Two identical arms hold the fixed tilt shaft of a robot's camera head, one at each end. Sizes are from the shaft's axis, x forward and z up.

The shaft is 20 mm across. At one end a 4 mm key, facing rearward and standing 1.5 mm out of the shaft, its straight flanks starting 1 mm beyond the arm's inner face, passes the head's tilting torque into the arm: up to 30 N m, either way, when someone pushes the head. At the other end a locknut clamps the arm. Below, each arm lies flat on a lug with M5 threads at x ±13, z -37, the screws coming from outside. A plastic cover is fixed to each arm by an M4 screw at x -38, z -25. In front of the axis and above it, that cover leaves 27 mm of radius.

The arms are exposed to damp air. The order is for 100 a year.

The key decides the material. At 30 N m it pushes with 30 / 0.01 = 3,000 N on a flank 1.5 mm high. In 7.94 mm plate 6.9 mm of its length bears: 3,000 / (1.5 x 6.9) = 290 MPa, reversing. 7075-T6 yields at about 480 MPa; 6061, at some 270, would leave no margin.

The arm is flat, so it is laser-cut. The bore is cut small and reamed to 20 mm, then the keyway is broached; both arms get it, so one piece serves either end.

The outline stays within about 22 mm of the axis above and in front, inside the cover's 27. It widens downward to the two 5.5 mm holes, and reaches back to x -46 for the tapped M4 hole. Anodising guards it against damp.

The part in CadQuery (millimetres):

```python
"""Yoke arm, lying flat: the shaft's axis is the z axis here, x is forward and y is up on the robot."""

import cadquery as cq

CHEEK_SCREW = (-38, -25)
KEYS = {4: (2.5, 1.8), 5: (3, 2.3), 6: (3.5, 2.8)}  # DIN 6885: depth in the shaft and in the hub
ARM_T = 7.94
ARM_SCREWS = [(-13, -37), (13, -37)]  # from the tilt axis
ARM_OUTLINE = [(22, -45), (22, -4), (10, 20), (-10, 20), (-46, -21), (-46, -31), (-24, -45)]
CLEAR = {3: 3.4, 4: 4.5, 5: 5.5, 6: 6.6, 8: 9}


def make_yoke_arm():
    keyway = 10 + KEYS[4][1]
    return (
        cq.Workplane("XY")
        .polyline(ARM_OUTLINE)
        .close()
        .extrude(ARM_T)
        .edges("|Z")
        .fillet(5)
        .faces(">Z")
        .workplane(origin=(0, 0, 0))
        .hole(20)
        .pushPoints(ARM_SCREWS)
        .hole(CLEAR[5])
        .pushPoints([CHEEK_SCREW])
        .hole(4)
        .cut(cq.Workplane("XY").box(keyway, 4, ARM_T, centered=(False, True, False)).translate((-keyway, 0, 0)))
    )


result = make_yoke_arm()
```
